Along each flank of a mobile robot, electrical units are screwed to a steel frame wall and need a floor and two ends round them, which also carry a plastic skirt and a flat cover. Taking the wall's outer face, the middle of the robot's length and the ground as datums, the units reach 60 mm out, 179 mm each way and down to 188 mm; the cover's inner face is 65 mm out, with M4 screws 193 mm each way at heights 235 and 305, and the skirt's inner face is 109.75 mm out, with M4 screws at 0 and 130 mm each way at height 172.5. A deck lies 350 mm up, a scanner lead enters through a 20 mm grommet hole 33 mm out and 322 mm up, in the forward end on the left flank and the rear end on the right, the skirt gets kicks of about 200 N and mop splashes, and the yearly need is 200.

One folded piece can be floor, ends and skirt bracket together, so one welded part on each flank does all three jobs. It is 1.9 mm mild steel, laser cut and bent, then coated with the frame.

The floor's top is at 183 mm, 5 mm below the lowest unit. It runs out to the skirt, where an 18 mm lip turns down and takes three clinch nuts. A kick pushes along the plane of the floor, where the sheet is stiffest.

The ends stand up at 183 mm each way, which leaves 2 mm beside the longest row of units. Their outer edges turn away from the bay as lips, so the cover's four clinch nuts don't take room from the electrics. The ends rise to the deck.

Only one end has the 20 mm hole. The same part serves the other flank when turned by half a turn.

The model, in FreeCAD:

```python
"""Side shelf. Floor and ends of a side bay; the ends' lips take the cover's screws.

Drawn on the left flank: x runs forward from the middle of the robot's length, z is the height above the ground,
and y runs outward from the middle of the robot's width, so the wall's outer face lies at y = 160.
"""

import math
import FreeCAD as App
import Part
from FreeCAD import Vector

THIN = 1.9
CLINCH = {3: (4.2, 6.3, 1.5), 4: (5.4, 7.9, 2), 6: (8.7, 11, 4)}  # clinch nuts: shank, body, height
CABLE_BORE = 20
DECK_Z = 352
WALL_Y = 160
WALL_TOP = DECK_Z - THIN
COVER_SCREW_Z = (235, 305)
WINDOW_Z = 322
SHELF_Z = 183
SHELF_LIP = 18
BAY_X, BAY_Y, BAY_LIP, BAY_SCREW_X = 183, 225, 18, 193  # a closed bay on each flank holds the electrics; above its floor it stays inside y = 236, where the scanner's view along the flank begins
SCANNER_X = 392
SCANNER_Y = 236
SCANNER_PLUG = Vector(-61, 0, 280)
BAND_Y = 272
SKIRT_T = 2.25
SKIRT_SCREW_Z = 172.5
SIDE_SCREWS = (-130, 0, 130)
X, Y, Z = Vector(1, 0, 0), Vector(0, 1, 0), Vector(0, 0, 1)
SIDES = (1, -1)  # left, right

BAY_SCREWS = [(s * BAY_SCREW_X, z) for z in COVER_SCREW_Z for s in SIDES]
SCANNER = App.Placement(Vector(SCANNER_X, SCANNER_Y, 0), App.Rotation(Z, 45))
BAY_GROMMET = (SCANNER.multVec(SCANNER_PLUG).y, WINDOW_Z)  # in line with the scanner's plug and the wall's window


def bent(points, t):
    """The section of a sheet with one square bend: the points follow its outer face."""
    a, corner, b = [Vector(*p) for p in points]
    u, v = (a - corner).normalize(), (b - corner).normalize()
    centre = corner + (u + v) * (2 * t)
    middle = (u + v) * (t / math.sqrt(2))
    near = [corner + u * (2 * t), centre - middle * 2, corner + v * (2 * t)]
    far = [near[2] + u * t, centre - middle, near[0] + v * t]
    edges = [
        Part.LineSegment(a, near[0]),
        Part.Arc(*near),
        Part.LineSegment(near[2], b),
        Part.LineSegment(b, b + u * t),
        Part.LineSegment(b + u * t, far[0]),
        Part.Arc(*far),
        Part.LineSegment(far[2], a + v * t),
        Part.LineSegment(a + v * t, a),
    ]
    return Part.Face(Part.Wire([e.toShape() for e in edges]))


def holes(d, points, way=Z):
    """Cutters for holes through a sheet at these points."""
    return [Part.makeCylinder(d / 2, 30, Vector(*p) - way * 15, way) for p in points]


def skirt_shelf(root, band, length, screws):
    """An angle along x that reaches out to the inside of a skirt's band."""
    y = band - SKIRT_T
    x = -length / 2
    section = bent([(x, y, SHELF_Z - SHELF_LIP), (x, y, SHELF_Z), (x, root, SHELF_Z)], THIN)
    shelf = section.extrude(X * length)
    return shelf.cut(holes(CLINCH[4][0], [(x, y, SKIRT_SCREW_Z) for x in screws], Y))


low = SHELF_Z - THIN
shelf = skirt_shelf(WALL_Y, BAND_Y, 2 * (BAY_X - 3 * THIN), SIDE_SCREWS)
parts = []
for s in SIDES:
    end = [(BAY_X - 4 * THIN, low), (BAY_X, low), (BAY_X, WALL_TOP)]
    section = bent([(s * x, WALL_Y, z) for x, z in end], THIN)
    parts.append(section.extrude(Y * (BAY_Y - 3 * THIN - WALL_Y)))
    lip = [(BAY_X + BAY_LIP, BAY_Y), (BAY_X - THIN, BAY_Y), (BAY_X - THIN, BAY_Y - 4 * THIN)]
    section = bent([(s * x, y, low + 3 * THIN) for x, y in lip], THIN)
    parts.append(section.extrude(Z * (WALL_TOP - low - 3 * THIN)))
shelf = shelf.multiFuse(parts).removeSplitter()
shelf = shelf.cut(holes(CLINCH[4][0], [(x, BAY_Y, z) for x, z in BAY_SCREWS], Y))
shelf = shelf.cut(holes(CABLE_BORE, [(BAY_X, *BAY_GROMMET)], X))  # for the scanner's lead and its plug

result = shelf
Part.show(result)
```
